Where the round cloth wall of an outdoor exhibit ends beside its flat front, an upright gap has to be shut against rain and view. Distances are from the exhibit's vertical axis, heights from the floor. The wall ends in a radial plane 30° from straight ahead, with a 30 mm post centred 1,974 mm out and cloth out to 2,023 mm. The front's corner post has a flat rear face 1,765 mm ahead of the axis, reaching from 1,000 to 1,040 mm to the side. Both stand 1,885 mm high. Tapping screws of 4.8 mm come through the wall post at about 180 and 1,107 mm. The corner post may not be drilled. One is made a year.

The gap lies between two planes that meet at 60°, so one sheet with one fold shuts it. I take 2 mm 5052-H32, which folds at an inner radius of 2 mm without cracking and gives the tapping screws something to bite.

The web lies on the wall's end from 1,958 mm outward. It covers the wall post and the cloth's edge and runs on to the fold at about 2,035 mm. There the sheet turns by 60°, and a lip some 23 mm wide lies flat behind the corner post. The lip is held by foam tape 1 mm thick, since that post may not be drilled. Its front face therefore lies 1,764 mm ahead of the axis, 1 mm behind the post. A lip that touched the post would leave the tape no room: the tape would push the sheet 1.2 mm along the wall's end, and the pilots would miss the wall's screws by that much.

Two 3.8 mm pilots in the web, 1,974 mm out, take the screws from the wall. The sheet runs the full 1,885 mm in one length, so rain meets no joint across it, only the upright ones at post and wall. It is laser cut, folded and powder coated.

CAD program (OpenSCAD, mm):

```openscad
// Right closer. x runs outward from the exhibit's axis along the wall's end, and y upward, with the floor at y = 2245.
// The web lies in z = 0 to 2, with the wall on its -z side.

$fn = 96;

JOIST = [40, 80, 2.5];
CORE = [40, 40, 2];
HOOP = [30, 30, 2];
SKIN = 2;
CLOTH = 1;
PILOT = 3.8;
SILL_TOP = 1700;
FLARE = 450;
HEAD_Z = SILL_TOP + FLARE;
JOIST_TOP = HEAD_Z + JOIST[1];
DECK_T = 15;
DECK_TOP = JOIST_TOP + DECK_T;
TOP = 4130;
FRONT_Y = 1805;
FRONT_X = 1040;
RING_R = 1992;
RING_BOTTOM = DECK_TOP + 1;
TIER = (TOP - RING_BOTTOM) / 2;
SKIN_R = RING_R - CLOTH;
SKIRT = [1958, 1996];
HOOP_R = SKIN_R - CLOTH - HOOP[0] / 2;
HOOP_Z = [RING_BOTTOM + HOOP[1] / 2, RING_BOTTOM + TIER, TOP - HOOP[1] / 2];
WALL_POST_R = HOOP_R - 1;
WALL_SCREW = 300;
C30 = cos(30);
eps = 0.01;

CLOSER_TAPE = 1;  // thickness of the foam tape between the lip and the corner post
CLOSER_BEND = (FRONT_Y - CORE[0] - CLOSER_TAPE - SKIN / 2 - SKIN / 4) / C30;
CLOSER_LIP = FRONT_X - CLOSER_BEND / 2 + SKIN / 2 * C30;

// The heights at which the wall post is screwed to its neighbour.
wall_screws = [for (i = [0 : 1]) (HOOP_Z[i] + HOOP_Z[i + 1]) / 2 - WALL_SCREW];

function arc(centre, r, from, to, steps = 16) =
    [for (i = [0 : steps]) let (a = from + (to - from) * i / steps) centre + r * [cos(a), sin(a)]];

// The section of the sheet in x and z: a lip behind the front's corner post, and the web,
// with an inner radius of one thickness.
module closer_section() {
    bend_r = 1.5 * SKIN;
    centre = [CLOSER_BEND - bend_r * tan(30), SKIN / 2 - bend_r];
    lip_end = [CLOSER_BEND + CLOSER_LIP / 2, SKIN / 2 - CLOSER_LIP * C30];
    across = SKIN / 2 * [C30, 1 / 2];
    polygon(concat(
        [[SKIRT[0], 0], [SKIRT[0], SKIN]],
        arc(centre, bend_r + SKIN / 2, 90, 30),
        [lip_end + across, lip_end - across],
        arc(centre, bend_r - SKIN / 2, 30, 90)
    ));
}

difference() {
    translate([0, TOP, 0])
        rotate([90, 0, 0])
            linear_extrude(TOP - DECK_TOP)
                closer_section();
    for (y = wall_screws)
        translate([WALL_POST_R, y, -eps])
            cylinder(d = PILOT, h = SKIN + 2 * eps);
}
```
